Two joint rings of an underwater vehicle's 230 mm pressure hull stand with their faces 432 mm apart, and this section bridges them over the battery, which reaches 106.3 mm from the axis and must not touch it. Measured from either face, each ring's spigot is 219.8 mm in diameter for 13.5 mm, then tapers to 217.8 mm at 16.3 mm and keeps that to 32 mm, with O-rings between 18 and 30 mm, M5 threads at 8 mm (0, 120 and 240° from the top) and a 3 mm clocking pin at 11 mm (180°); levers and draw clamps work at 150 and 330°. All angles run clockwise as seen from aft. A vent plug with an M10 x 1 stem and a 20 mm head sits on top, 147.5 mm from the aft face and 113.5 mm from the axis; the sea presses at 3.0 MPa, and ten sections are needed a year.

External pressure and a close fit over the battery decide this section. I turn it from 6061-T6 tube, then hard anodise it and paint the outside only. Threads and countersinks are masked and stay bare, so that the joint screws bond the tube to the vehicle's zinc anodes. The middle is bored to 215 mm, which clears the battery by 1.2 mm and leaves 6 mm of thread under the vent plug's seat. Towards the ends the bore opens to 217 mm to save weight.

A fine groove round the outside leaves 6.0 mm at the thinnest place between the seats, where hoop stress is 3.0 × 115 / 6.0 = 58 MPa. A 3 mm wall would buckle at about 1.9 MPa; 6 mm holds to about 10.

Each mouth is 220 mm wide for 14 mm, then tapers over 3 mm to a 218 mm seal bore, so the O-rings are squeezed gradually. The screws are countersunk 8 mm from the rim, outside the seals. Notches take the levers and 6 mm holes the draw clamps; their edges are chamfered for hands.

CAD program (FreeCAD, mm):

```python
"""Energy tube. The seams' and the vent's stations below run forward from the vehicle's middle;
the finished tube has its aft face at x = 0, its axis on X and its top toward +Z."""

import math
import FreeCAD as App
import Part
from FreeCAD import Vector

R = 115
AFT_SEAM = -263
MID_SEAM = 172
LAP_SEAM, LAP_WIDTH, LAP_DEPTH, LAP_BREAK = -145, 0.5, 0.5, 0.2  # a fine seam round the energy section, cut as a groove
EDGE_BREAK, NOTCH_BREAK = 0.3, 0.5  # chamfers on the cut edges that a hand meets; a notch's lies level, and thins to 0.2 as the skin falls away
THIN_R = 108.5
ENERGY_R = 107.5
THIN_LENGTH = 120  # the tube is thinned this far from both ends
BAND = 3
MOUTH_R, SEAL_R = 110, 109
MOUTH_DEPTH, LEAD_IN, SEAT_DEPTH = 14, 3, 33
JOINT_SCREW_X, JOINT_ANGLES, SUNK = 8, (0, 120, 240), 0.2
CLOCK_ANGLE = 180
CLOCK_SLOT = (13, 3.3)
PRY_ANGLES, PRY_NOTCH, RIM_CUT, DRAW_X, DRAW_D = (150, 330), (3, 16), 5.6, 9, 6
VENT_X, VENT_D, VENT_SEAT = -114, 20, 113.5
CLEARANCE = 5.5  # M5 joint screws
COUNTERSINK = 11.2  # heads of ISO 10642
STEM_D = 10  # through-hull thread M10 x 1


def radial(x, angle, r):
    """A place at that station, angle and radius; its z points outward."""
    turn = App.Placement(Vector(x, 0, 0), App.Rotation(Vector(1, 0, 0), angle))
    return turn * App.Placement(Vector(0, 0, r), App.Rotation())


def placed(shape, at):
    return shape.transformed(at.toMatrix())


def mirrored(line, about):
    return [(2 * about - x, r) for x, r in reversed(line)]


def sunk_hole(d, depth, sink):
    """The room that a countersunk hole takes, along -z from the skin."""
    r = d / 2
    line = [(0, 0.5), (sink / 2 + 0.5, 0.5), (r, r - sink / 2), (r, -depth), (0, -depth), (0, 0.5)]
    face = Part.Face(Part.makePolygon([Vector(x, 0, z) for x, z in line]))
    return face.revolve(Vector(0, 0, 0), Vector(0, 0, 1), 360)


def rim_notch(angle, wider=0):
    """The plan of the clocking slot or of a pry notch; half of it lies beyond the rim."""
    if angle == CLOCK_ANGLE:
        a = CLOCK_SLOT[0] + wider
        r = CLOCK_SLOT[1] / 2 + wider
        c = a - r
        curves = [
            Part.LineSegment(Vector(-c, -r, 0), Vector(c, -r, 0)),
            Part.Arc(Vector(c, -r, 0), Vector(a, 0, 0), Vector(c, r, 0)),
            Part.LineSegment(Vector(c, r, 0), Vector(-c, r, 0)),
            Part.Arc(Vector(-c, r, 0), Vector(-a, 0, 0), Vector(-c, -r, 0)),
        ]
    else:
        a = PRY_NOTCH[0] + wider
        b = PRY_NOTCH[1] / 2 + wider
        r = 2 + wider
        k = r * (1 - math.sqrt(0.5))
        curves = [
            Part.LineSegment(Vector(r - a, -b, 0), Vector(a - r, -b, 0)),
            Part.Arc(Vector(a - r, -b, 0), Vector(a - k, k - b, 0), Vector(a, r - b, 0)),
            Part.LineSegment(Vector(a, r - b, 0), Vector(a, b - r, 0)),
            Part.Arc(Vector(a, b - r, 0), Vector(a - k, b - k, 0), Vector(a - r, b, 0)),
            Part.LineSegment(Vector(a - r, b, 0), Vector(r - a, b, 0)),
            Part.Arc(Vector(r - a, b, 0), Vector(k - a, b - k, 0), Vector(-a, b - r, 0)),
            Part.LineSegment(Vector(-a, b - r, 0), Vector(-a, r - b, 0)),
            Part.Arc(Vector(-a, r - b, 0), Vector(k - a, k - b, 0), Vector(r - a, -b, 0)),
        ]
    return Part.Face(Part.Wire([c.toShape() for c in curves]))


def notch_room(angle):
    """The room that a notch takes under the skin, flared at its mouth."""
    flare = 2 * NOTCH_BREAK
    plan = rim_notch(angle, flare).translated(Vector(0, 0, -NOTCH_BREAK))
    mouth = plan.extrude(Vector(0, 0, 2 * flare))
    bottom = [e for e in mouth.Edges if e.CenterOfMass.z < -NOTCH_BREAK + 0.01]
    mouth = mouth.makeChamfer(flare, bottom)
    return mouth.fuse(rim_notch(angle).extrude(Vector(0, 0, -RIM_CUT))).removeSplitter()


ENERGY_TUBE_X = (AFT_SEAM + BAND / 2, MID_SEAM - BAND / 2)
LENGTH = ENERGY_TUBE_X[1] - ENERGY_TUBE_X[0]
LAP_X = LAP_SEAM - ENERGY_TUBE_X[0]

# The bore at each end takes a joint ring
end = [
    (0, MOUTH_R + 0.5),
    (0.5, MOUTH_R),
    (MOUTH_DEPTH, MOUTH_R),
    (MOUTH_DEPTH + LEAD_IN, SEAL_R),
    (SEAT_DEPTH, SEAL_R),
    (SEAT_DEPTH, THIN_R),
    (THIN_LENGTH, THIN_R),
    (THIN_LENGTH, ENERGY_R),
]
inside = end + mirrored(end, LENGTH / 2)
rim = [(0, R - EDGE_BREAK), (EDGE_BREAK, R)]
lap = [
    (LAP_X - LAP_BREAK, R),
    (LAP_X, R - LAP_BREAK),
    (LAP_X, R - LAP_DEPTH),
    (LAP_X + LAP_WIDTH, R - LAP_DEPTH),
    (LAP_X + LAP_WIDTH, R - LAP_BREAK),
    (LAP_X + LAP_WIDTH + LAP_BREAK, R),
]
outside = rim + lap + mirrored(rim, LENGTH / 2)
line = inside + outside[::-1] + inside[:1]
section = Part.Face(Part.makePolygon([Vector(x, r, 0) for x, r in line]))
tube = section.revolve(Vector(0, 0, 0), Vector(1, 0, 0), 360)

# The notches, and the holes for the joint screws and the draw clamps, in both rims
joint_hole = sunk_hole(CLEARANCE, R - MOUTH_R + 0.5, COUNTERSINK + 2 * SUNK)
draw_hole = sunk_hole(DRAW_D, RIM_CUT, DRAW_D + 2 * EDGE_BREAK)
rooms = []
for x, way in ((0, 1), (LENGTH, -1)):
    for angle in (CLOCK_ANGLE, *PRY_ANGLES):
        rooms.append(placed(notch_room(angle), radial(x, angle, R)))
    for angle in JOINT_ANGLES:
        rooms.append(placed(joint_hole, radial(x + way * JOINT_SCREW_X, angle, R)))
    for angle in PRY_ANGLES:
        rooms.append(placed(draw_hole, radial(x + way * DRAW_X, angle, R)))

# The seat and the thread for the vent, a through-hull fitting
vent_x = VENT_X - ENERGY_TUBE_X[0]
rooms.append(Part.makeCylinder((VENT_D + 1) / 2, R - VENT_SEAT + 0.5, Vector(vent_x, 0, VENT_SEAT)))
rooms.append(Part.makeCylinder(STEM_D / 2, R - ENERGY_R + 3, Vector(vent_x, 0, ENERGY_R - 2.5)))

result = tube.cut(rooms).removeSplitter()
Part.show(result)
```
